Electric grippers in our workstation hold flasks, tubes and a pipette between rubber pads. Design the finger that carries one pad on one jaw.

Datum: the jaw's mounting face is z = 0 and its inner end, towards the other jaw, is x = 0. The jaw is 30 mm long and 20 mm wide, with M4 threads 10 mm deep on its centre line at x = 13 and 24.

The pad's flat back, 24 mm high and 20 mm wide, is glued in the plane x = 0 with its middle at z = 54. The jaw can close with up to 100 N, acting there.

The pipette is held by a groove 20.6 mm wide. The groove's side flanges reach past the pad, so the finger itself has to enter the groove as well.

Grippers are wiped with 70% ethanol, and a light finger leaves more payload. With two grippers of two jaws each, we need 160 a year.

The finger is an L: a foot on the jaw and an upright behind the pad. I mill it from 6061-T6, which is light, and anodise it against wiping. The whole outline is cut from one side.

The width is 20 mm, the same as the pad, which leaves 0.3 mm at each side in the pipette's groove. The upright ends at 66 mm, level with the pad's top edge.

The upright is 6 mm thick. At 100 N, its weakest section lies just above the inner corner's radius, 42.8 mm below the pad's middle: 100 x 42.8 / (20 x 6² / 6) = 36 MPa, far below the alloy's yield of about 240.

The foot is 8 mm thick, so M4 x 16 screws enter the jaw by 8 of its 10 mm. The holes are 4.5 mm. A radius of 3.2 mm in the inner corner suits a 6 mm cutter and eases the stress, and it ends just short of the first screw's 7 mm head.

The model, in FreeCAD:

```python
"""Finger, drawn on its side: y is the height above the jaw's face (z in the brief), and z runs across the width from its middle."""

import FreeCAD as App
import Part
from FreeCAD import Vector

JAW_HOLES = (13, 24)
FINGER = (30, 66, 20)
FINGER_T = 6
FINGER_FOOT = 8
FRONT = Vector(0, -1, 0)


def drill(shape, places, d, depth=18):
    holes = [Part.makeCylinder(d / 2, depth, place, -FRONT) for place in places]
    return shape.cut(holes)


FINGER_OUTLINE = [(0, 0), (FINGER[0], 0), (FINGER[0], FINGER_FOOT), (FINGER_T, FINGER_FOOT), (FINGER_T, FINGER[1]), (0, FINGER[1])]

points = [Vector(x, y, -FINGER[2] / 2) for x, y in FINGER_OUTLINE]
outline = Part.makePolygon(points + points[:1])
finger = Part.Face(outline).extrude(Vector(0, 0, FINGER[2]))

corner = Vector(FINGER_T, FINGER_FOOT, 0)
finger = finger.makeFillet(3.2, [e for e in finger.Edges if e.CenterOfMass.distanceToPoint(corner) < 0.001])

finger = drill(finger, [Vector(x, 0, 0) for x in JAW_HOLES], 4.5)

result = finger
Part.show(result)
```
